Two of these wheels on one shaft let a handle and a motor wind up a breaker's closing springs. Angles count in the direction of turning, with the springs charged.

- Shaft: ground hexagon, 19 mm across flats, one corner at 10°. The corners are ground round, to 21.44 mm across.
- Pawls: 6.35 mm thick, pivots at radius 62, tips 20° ahead of them. The pivots' eyes reach in to radius 54.5.
- Stroke of the tips: 320° to 355° by hand, 339° to 355° by motor. Each stroke must gain at least one tooth.
- Once the springs are charged, both driving pawls must idle.
- Torque: 29 N m. After closing, the shaft can fall back onto a holding pawl with up to 7 kN.
- One wheel carries a stud with an 8 mm spigot at radius 36, 285°, loaded with 240 N. Both wheels should be alike.
- Yearly: 2,000.

Teeth that take a 7 kN blow need hard flanks over a tough core, so I choose 16MnCr5, 6.35 mm thick like the pawls. The wheel is laser-cut, its hexagon is broached with 0.05 mm of room, and then it is case-hardened.

A pitch of 10° gives the motor one tooth a stroke, and the hand three. The teeth run from radius 46 to 50, clear of the pawls' eyes. The 7 kN shears a tooth's root, 8 x 6.35 mm, with about 138 MPa. The flanks lean about 15° from the radius. The pawl's pivot lies about 30° outward, so the load still draws the pawl in.

Four of the 36 teeth are left out, between 317° and 357°. Both driving pawls then stroke over a smooth arc when the springs are charged. Every wheel gets the stud's hole, ground after hardening, so one part serves both sides.

CAD program (CadQuery, mm):

```python
"""Ratchet. Four teeth are left out, so that the driving pawls idle once the springs are charged."""

from math import cos, radians, sin
import cadquery as cq

PLATE_T = 6.35
RELIEF_R = 0.5
CAM_HEX = 19
TEETH = 36
RATCHET_R = 50
ROOT_R = 46
FIRST_TOOTH, TOOTH_LEAN, TOOTH_LAND = -3, 1.2, 0.6
CRANK_ANGLE = 280
CAM_BORE = (CAM_HEX + 0.05, CRANK_ANGLE - 90, 1)
STOP_ROLLER_R = 36
STOP_ROLLER_ANGLE = 285


def polar(r, angle, centre=(0, 0)):
    return centre[0] + r * cos(radians(angle)), centre[1] + r * sin(radians(angle))


def hexagon(flats, angle=0, r=0):
    """A hexagonal prism along X, as thick as the plate, with its corners rounded to r."""
    prism = (
        cq.Workplane("YZ")
        .transformed(rotate=(0, 0, angle))
        .polygon(6, flats / cos(radians(30)))
        .extrude(PLATE_T / 2, both=True)
    )
    return prism.edges("|X").fillet(r) if r else prism


faces = [FIRST_TOOTH + k * 360 / TEETH for k in range(TEETH - 4)]
teeth = [at for a in faces for at in (polar(ROOT_R, a), polar(RATCHET_R, a + TOOTH_LEAN), polar(RATCHET_R, a + TOOTH_LEAN + TOOTH_LAND))]
last = polar(ROOT_R, faces[-1] + 360 / TEETH)
gap_middle = polar(ROOT_R, FIRST_TOOTH - 2 * 360 / TEETH)

# The roots in front of the tooth faces are relieved; the end of the last tooth's back stays sharp
result = (
    cq.Workplane("YZ")
    .polyline([*teeth, last])
    .threePointArc(gap_middle, teeth[0])
    .close()
    .extrude(PLATE_T / 2, both=True)
    .edges("|X")
    .filter(lambda e: e.Center().Length < ROOT_R + 1 and (e.Center() - cq.Vector(0, *last)).Length > 1)
    .fillet(RELIEF_R)
)

stop_roller_hole = (
    cq.Workplane("YZ")
    .moveTo(*polar(STOP_ROLLER_R, STOP_ROLLER_ANGLE))
    .circle(8 / 2)
    .extrude(PLATE_T, both=True)
)
result = result.cut(hexagon(*CAM_BORE)).cut(stop_roller_hole)
```
